- Carries a bench robot and ties it to the bench. Datum: the robot's upright axis, x to the right, y to the back.
- Robot foot, 162 mm across: four M8x25 screws at x ±49.5, y ±49.5, passing 10.5 mm of foot. Two 6 mm dowels at y ±70 are pressed in 6 mm deep.
- Bench: four M8 threads at x ±95, y +69 and −101. The screw heads (13 mm wide, 8 mm high) must not stand proud.
- A needle rest, 22 by 92 mm, centred at x 123, y −14, with two M5 screws 64 mm apart in y.
- Load: 217 Nm of tilting moment in any direction.
- Bench space: 350 by 250 mm.
- 1,000 a year, indoors, with splashes of adhesive.

The plate must hold threads for the foot and hide the bench screws, and both set its thickness. The foot screws reach 25 − 10.5 = 14.5 mm into it, and a 9 mm counterbore sinks the bench heads by 1 mm. At 19 mm thick, the threads can run through and 10 mm of metal stays under each head.

The tilting moment is mild: over the diagonal it puts 217 / 0.14 = 1.6 kN on one foot screw. I mill it from 6061 plate and paint it.

The outline is 305 by 205 mm, shifted 16 mm to the front so that it is centred on the bench threads. That leaves 10 mm between a counterbore and the nearest edge, and 18.5 mm outside the needle rest. The M5 threads are blind, 9.5 mm deep. The upright corners are rounded to 4 mm, and the top and bottom edges have a 0.5 mm chamfer.

CAD program (FreeCAD, mm):

```python
"""Mounting plate."""

import math
import FreeCAD as App
import Part
from FreeCAD import Vector

PITCH = {2: 0.4, 2.5: 0.45, 3: 0.5, 4: 0.7, 5: 0.8, 6: 1, 8: 1.25}
TAP_DRILL = {2: 1.6, 2.5: 2.05, 3: 2.5, 4: 3.3, 5: 4.2, 6: 5, 8: 6.8}
CLEAR = {2: 2.4, 2.5: 2.9, 3: 3.4, 4: 4.5, 5: 5.5, 6: 6.6, 8: 9}
RUN_OUT = 3  # pitches drilled past a blind thread
LEAD_IN = 0.5
DOWEL_FIT = 0.02
FOOT_CIRCLE = 140
FOOT_BOLT = 8
FOOT_DOWEL = 6
BLOCK_THREAD = 9.5
PLATE = (305, 205, 19)
PLATE_Y, PLATE_CORNER = -16, 4
PLATE_HOLES, PLATE_COUNTERBORE = (190, 170), (15, 9)
BLOCK_AT = (123, -14)
BLOCK_SCREWS = 64


def polar(r, angle):
    return r * math.cos(math.radians(angle)), r * math.sin(math.radians(angle))


def on_circle(d, count, start=0):
    return [polar(d / 2, start + 360 * k / count) for k in range(count)]


def at_height(points, z):
    return [Vector(x, y, z) for x, y in points]


def drill(shape, places, d, depth):
    return shape.cut([Part.makeCylinder(d / 2, depth, p - Vector(0, 0, depth)) for p in places])


def tap(shape, places, d, depth):
    shape = drill(shape, places, d, depth)
    return drill(shape, places, TAP_DRILL[d], depth + RUN_OUT * PITCH[d])


FOOT_BOLTS = on_circle(FOOT_CIRCLE, 4, 45)
FOOT_DOWELS = on_circle(FOOT_CIRCLE, 2, 90)
BENCH_HOLES = [(x * PLATE_HOLES[0] / 2, PLATE_Y + y * PLATE_HOLES[1] / 2) for x, y in ((-1, -1), (1, -1), (1, 1), (-1, 1))]
BLOCK_HOLES = on_circle(BLOCK_SCREWS, 2, 90)

top = PLATE[2]
part = Part.makeBox(*PLATE, Vector(-PLATE[0] / 2, PLATE_Y - PLATE[1] / 2, 0))
part = part.makeFillet(PLATE_CORNER, [e for e in part.Edges if e.BoundBox.ZLength > top / 2])
part = part.makeChamfer(LEAD_IN, [e for e in part.Edges if e.BoundBox.ZLength < top / 2])
part = drill(part, at_height(FOOT_BOLTS, top), FOOT_BOLT, top)
part = drill(part, at_height(FOOT_DOWELS, top), FOOT_DOWEL - DOWEL_FIT, FOOT_DOWEL)
part = drill(part, at_height(BENCH_HOLES, top), CLEAR[8], top)
part = drill(part, at_height(BENCH_HOLES, top), *PLATE_COUNTERBORE)
part = tap(part, [Vector(*BLOCK_AT, 0) + p for p in at_height(BLOCK_HOLES, top)], 5, BLOCK_THREAD)

result = part
Part.show(result)
```
